On a robot arm, a cable bundle and its protective sleeve have to be held against a wall. Each clamp holds two things side by side along the cable: the end of a 30 mm sleeve, and a split rubber bush of 30.5 mm outside diameter, 15 mm long, which grips the bare wires.

The wall offers a flat seat of 60 mm across the cable by 32 mm along it. Two M4 screws come through the wall from the other side, 46 mm apart across the cable. In two of the three places the fitter gets the clamp in only through a window 58 mm wide, and cannot bring a tool or a loose nut to its inner face. The cables flex all day and tug lightly. One of the three places is in the open, in oil mist. That makes 4,500 a year.

The hard part is access: the screws turn outside, so their threads have to travel with the clamp. Each foot therefore has a 5.4 mm hole for a self-clinching M4 nut, pressed in before assembly.

A strap of 1.5 mm DC01 is laser-cut, formed to an arch and zinc plated. The arch is 30.5 mm wide inside, but only 29.5 mm high. A height of 30.5 mm is just the size of the split bush, so nothing would press it on the wires, and it would leave the 30 mm sleeve 0.5 mm loose: the wires could slip and the sleeve's end could creep out as the cables flex. At 29.5 mm the screws press the sleeve by 0.5 mm and the bush by 1 mm. At 30 mm along the cable, half of it holds the 15 mm bush and half the sleeve. Its crown has a short flat of 2 mm between the two bends.

The feet bring the length to 56 mm. That passes the 58 mm window and leaves 5 mm from each hole's centre to the end. That is short for a clinch nut of this size, so its hold has to be tested. The holes lie far enough from the bends for the nuts to seat on flat metal.

The model, in FreeCAD:

```python
"""Conduit saddle."""

import math

import FreeCAD as App
import Part
from FreeCAD import Vector

CLEAR = {3: 3.4, 4: 4.5, 5: 5.5, 6: 6.6, 8: 9, 10: 11, 14: 15.5, 16: 18}  # clearance holes


class Saddle:
    """A steel strap over a bundle that lies along y, with a screw in each foot."""

    def __init__(self, bore, width, pitch, length):
        self.bore = bore
        self.width = width
        self.pitch = pitch
        self.length = length

    @property
    def points(self):
        return [(-self.pitch / 2, 0), (self.pitch / 2, 0)]


SADDLE_SHEET, SADDLE_CROWN = 1.5, 2
SADDLE_NIP = 1  # the arch is lower than it is wide, so that the screws press the sleeve and the bush
CONDUIT_SADDLE = Saddle(30.5, 30, 46, 56)
CLINCH = {3: (4.2, 6.3, 1.5), 4: (5.4, 7.9, 2)}  # self-clinching nuts: shank, body, height


def saddle_hole(saddle):
    """The conduit's saddles take clinch nuts, and are screwed from outside."""
    return CLINCH[4][0] if saddle is CONDUIT_SADDLE else CLEAR[4]


def rounded(corners, y):
    """A face at y from (x, z, radius) corners, all of them square."""
    points = [Vector(x, y, z) for x, z, _ in corners]
    bends = []
    for i, (_, _, radius) in enumerate(corners):
        p = points[i]
        u = (points[i - 1] - p).normalize()
        v = (points[(i + 1) % len(points)] - p).normalize()
        middle = p + (u + v) * (radius * (1 - math.sqrt(0.5)))
        bends.append((p + u * radius, middle, p + v * radius))
    edges = []
    for i, (start, middle, stop) in enumerate(bends):
        edges.append(Part.LineSegment(bends[i - 1][2], start).toShape())
        if corners[i][2] > 0:
            edges.append(Part.Arc(start, middle, stop).toShape())
    return Part.Face(Part.Wire(edges))


saddle = CONDUIT_SADDLE

t, inner, end, top = SADDLE_SHEET, saddle.bore / 2, saddle.length / 2, saddle.bore - SADDLE_NIP
arch = inner - SADDLE_CROWN / 2
half = [
    (inner, top, arch),
    (inner, 0, 2 * t),
    (end, 0, 0),
    (end, t, 0),
    (inner + t, t, t),
    (inner + t, top + t, arch + t),
]
section = rounded(half + [(-x, z, radius) for x, z, radius in half[::-1]], -saddle.width / 2)
part = section.extrude(Vector(0, saddle.width, 0))
for x, y in saddle.points:
    part = part.cut(Part.makeCylinder(saddle_hole(saddle) / 2, t, Vector(x, y, 0)))

result = part
Part.show(result)
```
